- A fitter lifts the truck with a toe jack under the skirt's flank. This part must carry that force up to the deck.
- Datum: housing's front face and floor.
- Above: the deck's underside, 238 high, its edge in line with the skirt's inner face.
- Outside: the skirt's flat flank, 5 mm steel, from 25 to 165 high and from 79 to 380 back. A notch in its upper edge, 24 wide, 234 back and down to 140 high, lets the reamer by.
- Housing screws (M5) end at the skirt's inner face, 110 and 340 back, 154 high.
- After welding, a reamer must pass sideways at (234 back, 152 high) and (345 back, 200 high). It needs 24 mm.
- Load: the whole truck on one jack, 3 kN.
- Two per truck, 240 a year.

The force runs almost straight up from skirt to deck, so a flat plate in the plane of the flank does the job. It is laser-cut from 8 mm S235, welded to both, and coated with the frame.

It spans from 90 to 370 mm back and from 100 to 238 high. The lower 65 mm overlap the skirt, which gives room for the weld; the upper edge meets the deck.

The load is small for such a section. The weakest level is 200 mm up, through a slot of 160 × 36 and one reamer hole: 280 − 160 − 24 leaves 96 mm, and 3,000 / (96 × 8) = 4 MPa. The skirt's middle lies 6.5 mm outside the plate's, which adds bending: 3,000 × 6.5 / (96 × 8² / 6) = 19 MPa. That makes 23 MPa, against a yield point of 235. Mild steel is ample.

Two 24 mm holes let the reamer through. Two 12 mm holes give the tips of the housing screws room, so a slightly long screw does not bottom on the plate.

CAD program (CadQuery, mm):

```python
"""Side plate. Backs the skirt's flank, under which a toe jack lifts the truck for a change of tyre.

Drawn in side view: x runs back from the housing's front face, y up from the floor; z = 0 is the middle of the thickness.
"""

import math
import cadquery as cq

HOUSING_SCREW_Z = 154
FLANK_SCREW_Y = (110, 340)
REAR = 380  # rear end of deck and skirt
DECK_Z = 238
SIDE_T = 8
ACCESS_D = 24  # holes on the axes of the pins, for the reamer
LIFT = 120
ARM = 207
SHAFT_AT = (432, 212)
CYLINDER_FOOT_AT = (345, 200)


def polar(r, degrees, centre=(0, 0)):
    return centre[0] + r * math.cos(math.radians(degrees)), centre[1] + r * math.sin(math.radians(degrees))


ARM_ANGLE = math.degrees(math.asin(LIFT / 2 / ARM))
ARM_PIVOT_AT = polar(-ARM, ARM_ANGLE, SHAFT_AT)


plate = (
    cq.Workplane("XY")
    .moveTo(90, 100)
    .rect(REAR - 10 - 90, DECK_Z - 100, centered=False)
    .pushPoints([(y, HOUSING_SCREW_Z) for y in FLANK_SCREW_Y])  # room for the housing screws' tips
    .circle(6)
    .pushPoints([ARM_PIVOT_AT, CYLINDER_FOOT_AT])
    .circle(ACCESS_D / 2)
    .pushPoints([(225, 195)])
    .slot2D(160, 36)
    .extrude(SIDE_T / 2, both=True)
    .faces("<Y")
    .edges("|Z")
    .fillet(10)
)

result = plate
```
